The top of a lapping machine's cabinet carries a gantry, from which an air cylinder lifts the upper lapping plate. Datum: spindle axis, x right, y back.

- It lies on closed rails, 60 mm wide, centred 559 mm out on all four sides.
- A folded table cover, 1,197 mm square inside, goes over it. Eight M6 screws hold the cover: x = ±184 and ±552, y = ±543.
- Gantry feet, 102 x 196 mm and 15 mm thick, at x = ±527. Each has M12 x 30 screws 24 mm to either side of that, at y = ±82, and 8 mm dowels on its middle line at y = ±82.
- Each foot presses with 1.5 kN (4,220 mm² x 0.7 MPa / 2), besides the gantry's weight.
- Hoses and cables rise into the gantry's posts at x = ±512, y = 0.
- A basin 732 mm across hangs in the middle. Before that, the drive is lowered through, on a bed that reaches 359 mm from the axis.
- Yearly need: 60.

The gantry's outer screws stand over closed rails, where no nut can be fitted, so the deck has to hold the threads. I take 20 mm plate in mild steel: the M12 screws get 15 mm of thread and end 5 mm above the rail.

It is cut flat, stress-relieved and welded onto the frame. The dowel holes are reamed on the finished frame, since welding would shift them.

The plate is 1,194 mm square, 1.5 mm short of the cover's rim on each side. The opening is 740 mm: the basin has 4 mm all round, and the drive's bed passes with 11 mm.

For hoses and cables there is a slot of 28 x 70 mm at each foot. Its long side lies along the rail, and 3 mm remain between slot and rail, 2 mm at the slot's broken edge, so nothing has to bend round the tube. The outer edges and those of the opening are broken 0.3 mm, on both faces. Hoses and cables would chafe on square edges in the slots, so these are broken 1 mm, on both faces. The slots in the gantry's feet lie on top of them, and I ask the feet's designer to break their edges 1 mm too.

CAD program (build123d, mm):

```python
"""Deck."""

from build123d import *

TIGHT = 0.02  # a bore is so much under the ring, bush or pin that is pressed into it
EDGE_BREAK = 0.3  # on the cut edges of sheet and plate that a hand meets; with edge=0 such a piece is as it leaves the laser
CUT = Mode.SUBTRACT


def corners(a, b, x=0, y=0):
    return [(x - a, y - b), (x + a, y - b), (x + a, y + b), (x - a, y + b)]


DECK, DECK_T = 1194, 20
COVER_SCREWS = [(x, y) for y in (-543, 543) for x in (-552, -184, 184, 552)]
BASIN_R = 366
GANTRY_W = 1130
GANTRY_BOX = 76
POST_X = (GANTRY_W - GANTRY_BOX) / 2
FOOT_BOLTS = corners(24, 82)
FOOT_DOWELS = [(0, -82), (0, 82)]
DOWEL = 8
WAY_X, WAY = 512, (28, 70)  # hoses and cables rise inside the posts
WAY_EDGE = 1  # on the slots' edges, so that hoses and cables don't chafe


def outline(points, plane=Plane.XY):
    """A polygon; a third number rounds that corner."""
    with BuildSketch() as sketch:
        Polygon(*[p[:2] for p in points], align=None)
        for p in points:
            if len(p) > 2 and p[2]:
                fillet(sketch.vertices().sort_by_distance((p[0], p[1], 0))[0], p[2])
    return plane * sketch.sketch


def oblong(w, h, r=0, x=0, y=0):
    return [(*p, r) for p in corners(w / 2, h / 2, x, y)]


def prism(points, start, end, plane=Plane.XY, mode=Mode.ADD):
    extrude(outline(points, plane.offset(start)), end - start, dir=plane.z_dir, mode=mode)


def rounds(d, start, end, places=((0, 0),), plane=Plane.XY, mode=Mode.ADD):
    with Locations(*[plane.location * Pos(*p, (start + end) / 2) for p in places]):
        Cylinder(d / 2, abs(end - start), mode=mode)


def holes(d, start, end, places=((0, 0),), plane=Plane.XY):
    rounds(d, start, end, places, plane, CUT)


def slots(length, width, start, end, places=((0, 0),), angle=0, plane=Plane.XY, mode=CUT):
    with BuildSketch() as sketch:
        with Locations(*places):
            SlotOverall(length, width, rotation=angle)
    extrude(plane.offset(start) * sketch.sketch, end - start, dir=plane.z_dir, mode=mode)


def break_edges(t, edge):
    """Chamfers what is still square of the outline and the openings of a plate of thickness t, on both its faces. Holes for screws and dowels are cut afterwards, and stay square."""
    across = edges().filter_by(GeomType.LINE).filter_by(lambda line: abs(line.length - t) < 1e-6)
    cut = faces().filter_by(lambda face: any(line in across for line in face.edges()))
    if edge:
        chamfer([line for line in cut.edges() if line not in across], edge)


edge = EDGE_BREAK

with BuildPart() as part:
    prism(oblong(DECK, DECK, 5), 0, DECK_T)
    holes(2 * BASIN_R + 8, 0, DECK_T)
    break_edges(DECK_T, edge)
    slots(WAY[1], WAY[0], 0, DECK_T, [(-WAY_X, 0), (WAY_X, 0)], 90)
    break_edges(DECK_T, edge and WAY_EDGE)  # only the slots are still square
    holes(6, 0, DECK_T, COVER_SCREWS)
    for side in (-1, 1):
        holes(12, 0, DECK_T, [(side * POST_X + x, y) for x, y in FOOT_BOLTS])
        holes(DOWEL - TIGHT, 0, DECK_T, [(side * POST_X + x, y) for x, y in FOOT_DOWELS])

result = part.part
```
